Design the leg of a motor-driven walking toy. It turns with the motor shaft and carries a small wheel, fixed tight, as its foot. Datum: the shaft's centre.
- Shaft: 5.4 mm round, two flats 3.7 mm across. The leg has the last 3 mm of its length.
- Foot: centre 29 mm from the shaft. Its 4.6 mm hub bears on the leg's outer face and has a 1.7 mm pilot hole for a 2.2 mm tapping screw. The screw's 4.2 mm head lies on the inner face.
- Discs of 12 mm diameter are joined to both faces round the shaft.
- Children hold the foot while the motor runs: 40 N mm at stall. In walking the foot carries up to 1 N.
- Two legs to a toy, half a turn apart, 4,000 a year. Rooms are dry. The leg must push on by hand and have no play.

The length left on the shaft calls for 3 mm sheet, and the loads are small enough for MDF, cut by laser.

The shaft hole follows the round and the flats with 0.05 mm less than the shaft, so it grips. Even if the arm took the whole stall torque alone, its edges would see 3 x 40/(2 x 1.97² x 3) = 5.2 MPa. I lay the flats along the arm, which leaves 4.2 mm of hub on each side of the hole.

Both ends are 12 mm discs. One matches the discs glued to the hub, and the other gives the screw head and the wheel's hub a broad seat. Between them the arm is 8 mm wide. At stall it bends with 40/(3 x 8²/6) = 1.3 MPa.

The foot's hole is 2.4 mm, a clearance for the screw: the thread bites in the wheel and pulls it tight against the arm. Two flats let the same arm go on either way, so one outline makes both legs.

CAD program (FreeCAD, mm):

```python
"""Crank arm."""

import FreeCAD as App
import Part
from FreeCAD import Vector

SHEET = 3
GRIP = 0.05  # hand push fit at the narrow side of the cut's taper: the shaft hole is this much under size
CRANK_R = 29
HUB_D = 12
ARM_W = 8
SHAFT_D = 5.4
SHAFT_FLATS = 3.7
SCREW_HOLE_D = 2.4


def double_flat(grip=0.0):
    """Section of the TT output shaft: 5.4 round, 3.7 across the flats. A hub's hole is smaller by its grip."""
    width = SHAFT_FLATS - grip
    shaft = Part.makeCylinder((SHAFT_D - grip) / 2, SHEET)
    flats = Part.makeBox(width, 2 * SHAFT_D, SHEET, Vector(-width / 2, -SHAFT_D, 0))
    return shaft.common(flats)


arm = Part.makeBox(ARM_W, CRANK_R, SHEET, Vector(-ARM_W / 2, -CRANK_R, 0))
arm = arm.multiFuse([
    Part.makeCylinder(HUB_D / 2, SHEET),
    Part.makeCylinder(HUB_D / 2, SHEET, Vector(0, -CRANK_R, 0)),
]).removeSplitter()
arm = arm.cut(double_flat(GRIP))
arm = arm.cut(Part.makeCylinder(SCREW_HOLE_D / 2, SHEET, Vector(0, -CRANK_R, 0)))

result = arm.removeSplitter()
Part.show(result)
```
